This is the centre of a universal joint for a gear linkage. It holds the pins that two forks swing on.

Measure from its centre. One 4.97 mm hardened pin runs right through along Z. Two more of the same diameter come in along +Y and -Y and stop at y = ±1.6, against flats on the first. Each of these has a 0.5 mm tapered nose at its inner end. All three must sit fast without any play, since each of the four journals carries up to 2,190 N, reversing, 7.5 mm from the centre.

The forks' bushes have flat 10.6 mm flanges, which face the block at 5.55 mm from the centre on ±Z and ±Y. They slide on it, and each fork should have 0.1 mm of end float in all. Keep within 10 mm of the centre so that the forks can swing.

It runs oiled, in splash and dirt. We need 1,500 a year.

The block needs hard sliding faces and bores that grip, so it is 16MnCr5: turned, milled on two sides, cross drilled, case-hardened, then ground in the bores and on the thrust faces.

It is 11 mm high and 11 mm across the flats, which leaves 0.05 mm to each flange. The diameter follows from the flanges. At 15.5 mm each flat reaches √(7.75² - 5.5²) = 5.46 mm to either side, just beyond the flange's 5.3 mm radius. Both ends are bevelled, 1.6 mm high by 1.2 mm wide.

The through bore is 4.95 mm, 0.02 mm tight on its pin. The cross bore is 4.94 mm, 0.03 mm tight, because the short pins have only about 3 mm of seat to resist rocking. Their grip remains the weak point. For the same reason the mouths are broken by only 0.1 mm, so that the bores hold almost to the face.

The model, in CadQuery:

```python
"""Block. Centre at the origin; the long pin's bore along Z, the half pins' along Y."""

import cadquery as cq

JOURNAL_PLAY = 0.03  # pressing the bush in takes 0.008 of it
LONG_PIN_PRESS = 0.02  # pins and block are ground to IT5
HALF_PIN_PRESS = 0.03  # a short seat: its grip and the long pin's flat together keep the half pin square
BLOCK_D = 15.5
BLOCK_H = 11  # its height, and its width across the flats
BLOCK_BEVEL_H = 1.6
BLOCK_BEVEL_W = 1.2
BORE_BREAK = 0.1  # the bores grip right up to their mouths
BUSH_BORE = 5
PIN_D = BUSH_BORE - JOURNAL_PLAY
LONG_BORE, CROSS_BORE = PIN_D - LONG_PIN_PRESS, PIN_D - HALF_PIN_PRESS

r, top = BLOCK_D / 2, BLOCK_H / 2
block = (
    cq.Workplane("XZ")
    .polyline([(0, -top), (r - BLOCK_BEVEL_W, -top), (r, BLOCK_BEVEL_H - top),
               (r, top - BLOCK_BEVEL_H), (r - BLOCK_BEVEL_W, top), (0, top)])
    .close()
    .revolve(360, (0, 0, 0), (0, 1, 0))
    .intersect(cq.Workplane("XY").box(2 * BLOCK_D, BLOCK_H, 2 * BLOCK_H))
)
for bore, sides in ((LONG_BORE, (">Z", "<Z")), (CROSS_BORE, (">Y", "<Y"))):
    for side in sides:
        block = (
            block.faces(side)
            .workplane(origin=(0, 0, 0))
            .cskHole(bore, bore + 2 * BORE_BREAK, 90)
        )

result = block
```
